Along the top of every side plate of our track modules runs a rail that takes the frame. One part should serve all four plates of a carrier, 40 a year.

Take the middle of the plate's top edge as datum. The plate has 4.5 mm holes for M4 at -140, 0 and 140 mm along, 10 mm below that edge. The rail lies against its outside and ends level with the edge. Two 20 mm wide beams cross on top at -150 and 150 mm, held by corner brackets with M4 screws at -122 and 122 mm. On two of the four rails a deck is screwed down as well, at -100 and 100 mm. Under braking up to 70 N presses down at one beam. Dry use, some grit.

Screws come from the side and from above, at places that differ between the inner and outer rails. A 20 x 20 slotted profile in 6063-T6 answers all of them with nuts slid along its slots, so one part fits everywhere and nothing is drilled.

Its slots run along the middle of each face. The side slot therefore lies 10 mm below the top, in line with the plate's holes, when the rail is level with the plate's edge.

The length is 320 mm: the beams' outer faces are at 160 mm on either side, and both beams rest on their full width. The 70 N acts 10 mm from the nearest plate screw, so bending is slight. It is sawn to length and clear anodised.

The model, in CadQuery:

```python
"""Side rail. Its length lies along z. The origin is the middle of the rail: 10 mm below the middle of the plate's top edge, and 10 mm out from the plate's outside."""

import cadquery as cq

PROFILE = 20
PROFILE_R = 1.5
SLOT_W, SLOT_LIP, SLOT_DEEP = 5, 1.8, 6.3
SLOT_ROOM, SLOT_WALL, SLOT_FLOOR = 11, 3.4, 5.2  # width behind the lips, depth of its straight part, width of the floor
SLOT_R = 0.4
CORE_D = 3.3
BEAM_Y = 150  # middle of each beam
SIDE_RAIL_L = 2 * BEAM_Y + PROFILE


def corner(edge):
    """Whether a lengthwise edge is one of the profile's outer corners."""
    c = edge.Center()
    return abs(c.x) + abs(c.y) > PROFILE - 0.01


half = [(SLOT_W / 2, 1), (SLOT_W / 2, -SLOT_LIP), (SLOT_ROOM / 2, -SLOT_LIP), (SLOT_ROOM / 2, -SLOT_WALL), (SLOT_FLOOR / 2, -SLOT_DEEP)]
slot = (
    cq.Workplane("XY", origin=(0, PROFILE / 2, 0))
    .polyline([(-x, y) for x, y in half] + half[::-1])
    .close()
    .extrude(SIDE_RAIL_L / 2, both=True)
)

profile = cq.Workplane("XY").box(PROFILE, PROFILE, SIDE_RAIL_L)
for angle in (0, 90, 180, 270):
    profile = profile.cut(slot.rotate((0, 0, 0), (0, 0, 1), angle))

profile = profile.edges("|Z").filter(lambda e: not corner(e)).fillet(SLOT_R)
profile = profile.edges("|Z").filter(corner).fillet(PROFILE_R)

core = cq.Workplane("XY").circle(CORE_D / 2).extrude(SIDE_RAIL_L / 2, both=True)

result = profile.cut(core)
```
